The plastic deck inside a laboratory analyzer, 4 mm thick, meets a vertical steel wall of 1.9 mm sheet on each side, and this part carries the deck's edge there. Measured from the corner where the wall's inner face meets the level of the deck's underside, the deck begins 0.2 mm from the wall and needs a level rest at height zero, at least 10 mm wide, with nothing standing above it. A leaning hand may put 30 N on one rest, water may drip on it, and three serve each wall, which makes 1,200 a year.

The deck only lies here, so a plain angle is enough: a shelf for the deck and a leg for the wall. I laser-cut it from DC01 steel, 1.9 mm thick like the wall, and fold it once. Like material spot-welds easily, and bracket and wall can then be powder-coated together, which protects the joint from drips.

The shelf is 30 mm wide and reaches 16 mm from the wall. The bend takes the first 3.8 mm, so 12.2 mm lies flat under the deck. With 30 N at the very tip, the lever to the leg is 14.1 mm and the section 30 × 1.9 mm, which gives 23 MPa, far below the steel's yield. The leg is 20 mm tall, with 16 mm of it flat for the welds. The free corners have a 2 mm radius, so that they do not catch hands or hoses.

The part in FreeCAD (millimetres):

```python
"""Deck bracket. Spot-welded to a side wall; the deck lies on it.
Drawn with its leg flat: y = 0 is the level of the deck's underside and +y is up; z = 0 is the wall's inner face and +z leads away from it, under the deck."""

import math

import FreeCAD as App
import Part
from FreeCAD import Vector

SHEET = 1.9
SETBACK = 2 * SHEET  # bends have a radius of one thickness


def deck_bracket_sheet(length, leg, width, corner=2):
    """An L-shaped sheet with its free corners rounded: the leg runs toward -y, the flange toward +z."""
    x = -length / 2

    def bend(radius):
        """The middle of a bend's arc."""
        d = radius * math.sqrt(0.5)
        return Vector(x, -SETBACK + d, SETBACK - d)

    leg_outer = Vector(x, -leg, 0)
    leg_inner = Vector(x, -leg, SHEET)
    flange_outer = Vector(x, 0, width)
    flange_inner = Vector(x, -SHEET, width)
    outer_start = Vector(x, -SETBACK, 0)
    outer_end = Vector(x, 0, SETBACK)
    inner_start = Vector(x, -SHEET, SETBACK)
    inner_end = Vector(x, -SETBACK, SHEET)

    profile = Part.Wire([
        Part.LineSegment(leg_outer, outer_start).toShape(),
        Part.Arc(outer_start, bend(SETBACK), outer_end).toShape(),
        Part.LineSegment(outer_end, flange_outer).toShape(),
        Part.LineSegment(flange_outer, flange_inner).toShape(),
        Part.LineSegment(flange_inner, inner_start).toShape(),
        Part.Arc(inner_start, bend(SHEET), inner_end).toShape(),
        Part.LineSegment(inner_end, leg_inner).toShape(),
        Part.LineSegment(leg_inner, leg_outer).toShape(),
    ])
    sheet = Part.Face(profile).extrude(Vector(length, 0, 0))

    # only the four free corners have edges as long as the sheet is thick
    corners = [e for e in sheet.Edges if abs(e.Length - SHEET) < 1e-6]
    return sheet.makeFillet(corner, corners)


result = deck_bracket_sheet(30, 20, 16)
Part.show(result)
```
